A 36 kg hexacopter stands on four legs that must also be its springs, with no lasting bend after landing at 0.5 m/s; this is one hand of them, 400 a year. From the craft's centre on the ground, the foot stands upright 353 mm out and 156 mm back on a 1 mm sole, and a 12 mm skid tube passes through it fore and aft, 357 mm out and 9 mm up. The upper end slides level into a tube with a 25.2 mm bore, on a line 110 mm back and 265 mm up, whose mouth is 80 mm out; it may reach in to 11.5 mm from the centre, and an M4 screw pins it 66 mm out, from the side facing the centre.

Each foot carries 88 N at rest, 273 mm outside the holding tube's mouth, so the leg sees 24 N m there. A 25 x 1 mm tube has 435 mm³, which gives 55 MPa. Drawn 6061-T6 typically yields at 276 MPa, so it yields at about five times the standing load; a drop test must confirm that this is enough for the landing.

The leg keeps one section throughout, so it is only bent and drilled. Both bends have a radius of 180 mm, over seven diameters, and can be made cold in the full temper. The large lower bend gives the leg its long, springy bow. The upper one ends about 86 mm from the centre, just outside the mouth, so only straight tube enters the bore.

The 4.5 mm screw hole goes through one wall only, on the side, where vertical bending is least. The skid's hole is 12.2 mm, which leaves room for glue.

The model, in FreeCAD:

```python
"""Right leg. The legs are handed: each skid has a right and a left one.

The origin is on the ground under the middle of the foot, 353 out and 156 back from the craft's centre; x points outward, y back and z up.
"""

import math
import FreeCAD as App
import Part
from FreeCAD import Vector

BOND = 0.2
BELLY_Z = 297
LEG_X, FOOT_Y = 353, 156
LEG_D, LEG_WALL, LEG_BEND_R = 25, 1, 180  # 6061-T6, bent cold at over seven diameters; 56 MPa under the 36 kg craft, and 5 g to yield
SKID_D = 12
SKID_OUT = 4
CAP_D = 18
SKID_Z = CAP_D / 2
SKID_SEAT = SKID_D + BOND
SOLE_T = 1
ARCH_Y, ELBOW_X, HOLDER_H, LEG_RISE = 110, 109, 32, 10  # under the belly a second bend turns the leg along x, so that each skid pulls out with its two legs
LEG_Z = BELLY_Z - HOLDER_H
KNEE_Z = LEG_Z - math.hypot(LEG_X - ELBOW_X, FOOT_Y - ARCH_Y) * math.tan(math.radians(LEG_RISE))
STOP_PIN = (3, 28)
LEG_NOSE_L = 10
HOLDER_X = 66
THUMB_HOLE = 4.5
LEG_PATH = [
    Vector(0, 0, SOLE_T),
    Vector(0, 0, KNEE_Z),
    Vector(ELBOW_X - LEG_X, ARCH_Y - FOOT_Y, LEG_Z),
    Vector(STOP_PIN[0] / 2 + LEG_NOSE_L - LEG_X, ARCH_Y - FOOT_Y, LEG_Z),
]
LEG_HOLE_AT = Vector(HOLDER_X - LEG_X, ARCH_Y - FOOT_Y, LEG_Z)  # for the thumb screw
SKID_HOLE_AT = Vector(SKID_OUT, 0, SKID_Z)


def fillet_polyline(points, radius):
    """A wire through the points, with its corners rounded."""
    edges = []
    start = points[0]
    for before, corner, after in zip(points, points[1:], points[2:]):
        back = (before - corner).normalize()
        ahead = (after - corner).normalize()
        half = back.getAngle(ahead) / 2
        tangent = radius / math.tan(half)
        arc_start = corner + back * tangent
        arc_mid = corner + (back + ahead).normalize() * (radius / math.sin(half) - radius)
        arc_end = corner + ahead * tangent
        edges.append(Part.LineSegment(start, arc_start).toShape())
        edges.append(Part.Arc(arc_start, arc_mid, arc_end).toShape())
        start = arc_end
    edges.append(Part.LineSegment(start, points[-1]).toShape())
    return Part.Wire(edges)


def rod(path, radius):
    """A solid round rod along the path, which starts upward."""
    profile = Part.Wire([Part.Circle(LEG_PATH[0], Vector(0, 0, 1), radius).toShape()])
    return path.makePipeShell([profile], True, False)


path = fillet_polyline(LEG_PATH, LEG_BEND_R)
leg = rod(path, LEG_D / 2).cut(rod(path, LEG_D / 2 - LEG_WALL))
leg = leg.cut(Part.makeCylinder(THUMB_HOLE / 2, LEG_D, LEG_HOLE_AT, Vector(0, -1, 0)))
leg = leg.cut(Part.makeCylinder(SKID_SEAT / 2, 2 * LEG_D, SKID_HOLE_AT + Vector(0, LEG_D, 0), Vector(0, -1, 0)))

result = leg
Part.show(result)
```
